A gloved, wet hand turns a tube cutter's feed screw by this piece with up to 3 N m, and pushes it forward with about 30 N. It goes on the screw's knurled spigot, 10.02 mm thick with the knurl 0.15 mm proud of that, and 14 mm long, which starts at the rear face of a 16 mm collar; measured rearward from that face, a 20 mm washer that it may not touch lies 3 mm ahead, a spare wheel (20 mm across, 6 mm wide, bore 4 mm) is kept from 38.5 mm, and a removable cap 33.4 mm across reaches in to 36.5 mm, with two catches 34.4 mm across at 37.4 mm. The tool's bag pocket is 45 mm deep, and 10,000 are needed a year.

Grip decides the outside. At 39.6 mm across, 3 N m is 3000 / 19.8 = 152 N at the rim, and eight flutes carry it when the hand is wet. The knob tapers toward the front, and the flutes draw along the axis.

It is an aluminium A380 die casting, painted, and cored from the rear to save mass. The core leaves a boss for the screw and a post, 3.8 mm thick at its shoulder, for the spare wheel.

The 10 mm bore is turned, so that the spigot's knurl presses in evenly over its 14 mm. A recess takes the collar, and the front face stays 0.5 mm short of the washer.

The cap's socket is turned to 33.6 mm, with a shoulder for the cap to sit on. A groove 35 mm across and 1.5 mm wide takes the catches.

The part in CadQuery (millimetres):

```python
"""Knob. z = 0 is its front face, 2.5 mm ahead of the collar's rear face, and z points forward, to the washer."""

import math
import cadquery as cq

SLIDE_REAR = -0.5
WASHER_T = 2
COLLAR_Y = SLIDE_REAR - WASHER_T
COLLAR_D = 16
COLLAR_T = 3
KNOB_Y, KNOB_L, KNOB_R, RIM_CHAMFER, RIM_STOCK, FLUTES, FLUTE_END = -3, 46.5, 19.8, 0.6, 0.4, 8, -37.5
KNOB_SIDE = [(13.5, -1.5), (16.1, -12), (18.5, -27)]
KNOB_BORE, KNOB_BORE_END, SOCKET_D, SOCKET_Z, GROOVE_D, GROOVE_Z, GROOVE_W = 10, -17, 33.6, -39, 35, -39.2, 1.5
SPARE_Z = -41  # the shoulder that carries the spare wheel


def tan(degrees):
    return math.tan(math.radians(degrees))


def rectangle(u0, u1, v0, v1):
    return [(u0, v0), (u1, v0), (u1, v1), (u0, v1)]


def turned(points):
    """A profile of (radius, z) turned about Z."""
    return cq.Workplane("XZ").polyline(points).close().revolve(360, (0, 0, 0), (0, 1, 0))


def cone(d, z0, z1, taper):
    """A drafted boss or pin, d across at z0."""
    return turned([(0, z0), (d / 2, z0), (d / 2 - abs(z1 - z0) * tan(taper), z1), (0, z1)])


def flute_section(z, floor, width):
    """The outline of a flute at height z, with its floor corners rounded."""
    points = [(-width, floor), (width, floor), (width + 3.2, floor + 7), (-width - 3.2, floor + 7), (-width, floor)]
    return cq.Sketch().polygon(points).vertices("<Y").fillet(1).reset().moved(cq.Location((0, 0, z)))


def knob_outside():
    """The fluted grip as cast, with stock on its rim."""
    rim = -KNOB_L - RIM_STOCK
    flute = (
        cq.Workplane("XY")
        .placeSketch(flute_section(1, 13.2, 4), flute_section(FLUTE_END, 15, 3.5))
        .loft()
    )
    panel = (
        cq.Workplane("XZ", origin=(0, 25, 0))
        .polyline([(-6.4, -15), (-5.7, rim - 1), (5.7, rim - 1), (6.4, -15)])
        .close()
        .extrude(25)
        .cut(cone(2 * KNOB_R - 1.4, -KNOB_L - 2, 0, 2))
    )
    grip = (
        cq.Workplane("XZ")
        .moveTo(*KNOB_SIDE[0])
        .spline(KNOB_SIDE[1:] + [(KNOB_R, rim)], tangents=[(0.3, -1), (0.03, -1)], includeCurrent=True)
        .lineTo(0, rim)
        .lineTo(0, 0)
        .lineTo(11.5, 0)
        .threePointArc((12.7468, -0.4209), KNOB_SIDE[0])  # runs tangent into the side
        .close()
        .revolve(360, (0, 0, 0), (0, 1, 0))
    )
    cutter = flute.union(panel)
    for i in range(FLUTES):
        grip = grip.cut(cutter.rotate((0, 0, 0), (0, 0, 1), i * 360 / FLUTES))
    return grip.cut(cone(COLLAR_D + 1, COLLAR_Y - COLLAR_T - KNOB_Y, 1, -5))


def knob_room():
    """The cored inside, with the boss for the screw and the post for the spare wheel"""
    return turned([(0, SPARE_Z - 5), (1.7, SPARE_Z - 5), (1.9, SPARE_Z), (2.7, SPARE_Z), (3.3, KNOB_BORE_END - 3),
                   (6, KNOB_BORE_END - 2), (7.2, KNOB_BORE_END), (7.8, -7.8), (8.5, -7), (10.3, -7), (11, -7.8), (12.7, SOCKET_Z),
                   (SOCKET_D / 2 - 0.7, SOCKET_Z), (SOCKET_D / 2 - 0.25, -KNOB_L), (SOCKET_D / 2 - 0.2, -KNOB_L - 1), (0, -KNOB_L - 1)])


r = SOCKET_D / 2
knob = (
    knob_outside()
    .cut(knob_room())
    .cut(cq.Workplane("XY", origin=(0, 0, -KNOB_L)).rect(50, 50).extrude(-5))  # rim faced to length
    .cut(cone(KNOB_BORE, KNOB_BORE_END, 0, 0))
    .cut(turned([(13, SOCKET_Z), (r, SOCKET_Z), (r, 0.4 - KNOB_L), (r + 0.4, -KNOB_L), (13, -KNOB_L)]))
    .cut(turned(rectangle(13, GROOVE_D / 2, GROOVE_Z - GROOVE_W, GROOVE_Z)))  # snap groove
    .cut(turned([(KNOB_R - RIM_CHAMFER, -KNOB_L), (KNOB_R + 1, -KNOB_L), (KNOB_R + 1, RIM_CHAMFER + 1 - KNOB_L)]))
)

result = knob
```
